A wooden toy's pins, rods and axle are all plain 2 mm steel with a small chamfer at the end. Something has to keep the plywood links and the wheels' axle in place on them.

- It must stay where it is put when a link rubs against it, and come off again when a child takes the toy apart.
- A child fits sixteen of them to each toy by hand, with a push of at most 70 N.
- It may go on either way round, since nobody will check.
- On one pin it stands between a disc and a rod 3.7 mm apart, and must fill that gap with 0.2 mm of play.
- Another pin offers only 3.4 mm of length beyond the last link.
- It should be easy to see and to pick up.
- Total: 480,000 a year.

Nearly half a million a year, all alike, means injection moulding. HDPE is slippery against rubbing wood and stretches without cracking, so it can be pulled off and used again.

The grip comes from a short land, 1.3 mm long and 1.9 mm in bore. On a 2 mm pin it is stretched by 5 %. A full-length tight bore would grip over 3.5 mm and need far more push; the short land should take about 35 N, which is to be tested. From the land the bore flares to 2.5 mm at both ends, so either end finds the pin. Two core pins that meet at the land form it.

The length of 3.5 mm leaves the 0.2 mm of play in the 3.7 mm gap, and the land still lies fully on the pin that offers 3.4 mm. An outside of 5 mm gives fingers a hold, and orange makes it easy to find.

CAD program (OpenSCAD, mm):

```openscad
// Collar. Its bore flares to both ends from the land, so it goes on either way round.

$fn = 96;

DRAFT = 0.6;  // degrees, on moulded walls
LEAD_IN = 0.3;
COLLAR_BORE = 1.9;
COLLAR_LAND = 1.3;  // about 35 N
COLLAR_D = 5;
COLLAR_L = 3.5;
ROUNDING = 0.5;

function lean(height) = height * tan(DRAFT);

r = COLLAR_D / 2;
land = COLLAR_BORE / 2;
flare = (COLLAR_L - COLLAR_LAND) / 2;

// Centre of the rounding between the drafted wall and the top
round_z = COLLAR_L - ROUNDING;
round_x = r - lean(round_z) - ROUNDING / cos(DRAFT);
steps = $fn / 4;

module collar() {
    rotate_extrude()
        polygon(concat(
            [[land + LEAD_IN, 0], [r, 0]],
            [for (i = [0 : steps])
                let (a = DRAFT + (90 - DRAFT) * i / steps)
                [round_x + ROUNDING * cos(a), round_z + ROUNDING * sin(a)]],
            [[land + LEAD_IN, COLLAR_L], [land, COLLAR_L - flare], [land, flare]]
        ));
}

collar();
```
